Background: a steel lid 1.52 thick closes a pet feeder. People raise it by a grip on top, and some will pick up the whole feeder by it.

Requirements:
- Two 3.2 rivets hold it to the flat lid, 102 apart. The datum is midway between them, on the lid's top.
- Room for four fingers of an adult hand.
- Height over the lid: 40 at most.
- Normal pull: about 12 N, to raise a lid of about 1.2 kg.
- Worst pull: 165 N straight up, the full feeder.
- Outdoors, damp, often wet hands. No sharp edges.
- Quantity: 4,000 a year.

A bare strip of stainless 304 needs no coat that hands would wear off. It is laser-cut, then bent to shape in one press stroke, trimmed, pierced and polished.

The bow has upright legs and a flat top, joined by bends of 12 inside radius. It spans 83 and rises 25.9 inside, and stands 28.9 over the lid. Its middle 81 is 18 high, room for four fingers about 20 wide. A crowned arc from foot to foot, with a span of 87 and a rise of 27, is that high only over its middle 50, so three fingers fit and the fourth is cramped, short of the brief. The feet stay flat and 11 wide for the rivets; the strip narrows to 10 at the middle.

The rivets are 102 apart. Their heads, 6 across, lie 0.5 clear of the bends at the feet. The legs stand only 6.5 from the rivets' centre lines, so the rivets must be set with a long nosepiece, at most 11 across.

The strip is 3 thick and flat. A crowned cross-section would be stiffer, but it would have to stretch a lot round bends this tight, and its edges would point down at the fingers. The flat strip's edges still meet the fingers, so polishing must round them.

For the lid this is ample. The full feeder sets the thickness, since some people will lift it by this grip. With 165 N all at the middle, the crowned arc, 1.9 thick, is 5 N too weak: I estimate that its yield begins near 160 N.

A flat top bends harder than an arc. As a free beam, 86 long between the middles of the legs, it would bear 165 × 86 / 4 = 3,550 N mm. The legs take nearly half of that, which leaves about 1,840. At 1.9 thick the section modulus would be 6 mm³ and the stress about 307 MPa, far over the 210 or so at which 304 yields. At 3 thick the modulus is 10 × 3² / 6 = 15 mm³ and the stress about 123 MPa, so yield should begin near 165 × 210 / 123 = 280 N. Spread over the fingers the stress is lower, but a jerk adds to the pull, so a full feeder is still better carried by other grips.

The model, in CadQuery:

```python
"""Bow handle."""

import cadquery as cq

M3_HOLE = 3.4
BOW_T, BOW_L, BOW_W, BOW_FOOT_W, BOW_PITCH = 3, 116, 10, 11, 102
BOW_SPAN, BOW_H, BOW_BEND = 83, 25.9, 12  # upright legs and a flat top leave room for four fingers
HANDS = (1, -1)  # right, left
BOW_SEATS = [(h * BOW_PITCH / 2, 0) for h in HANDS]


def bow_form(rise):
    """All that lies under the bow's underside (rise 0) or its top (rise BOW_T)."""
    width = BOW_FOOT_W + 3
    arch = (
        cq.Workplane("XY")
        .box(BOW_SPAN + 2 * rise, width, 2 * (BOW_H + rise))
        .edges("|Y")
        .fillet(BOW_BEND + rise)
    )
    body = (
        cq.Workplane("XY", origin=(0, 0, rise))
        .rect(BOW_L + 30, width)
        .extrude(-(3 * BOW_H + rise))
        .union(arch)
    )
    return (
        body.edges("|Y")  # where the legs meet the feet
        .filter(lambda e: abs(e.Center().x) < BOW_L / 2 and abs(e.Center().z - rise) < 0.1)
        .fillet(2 * BOW_T - rise)
    )


def bow_outline():
    waist = (BOW_FOOT_W - BOW_W) / 2
    radius = waist / 2 + (BOW_SPAN + BOW_T) ** 2 / (8 * waist)
    waists = (
        cq.Workplane("XY")
        .pushPoints([(0, h * (radius + BOW_W / 2)) for h in HANDS])
        .circle(radius)
        .extrude(3 * BOW_H, both=True)
    )
    return (
        cq.Workplane("XY")
        .box(BOW_L, BOW_FOOT_W, 4 * BOW_H)
        .edges("|Z")
        .fillet(4)
        .cut(waists)
    )


screw_holes = (
    cq.Workplane("XY")
    .pushPoints(BOW_SEATS)
    .circle(M3_HOLE / 2)
    .extrude(BOW_H, both=True)
)

bow = (
    bow_outline()
    .intersect(bow_form(BOW_T))
    .cut(bow_form(0))
    .cut(screw_holes)
)

result = bow
```
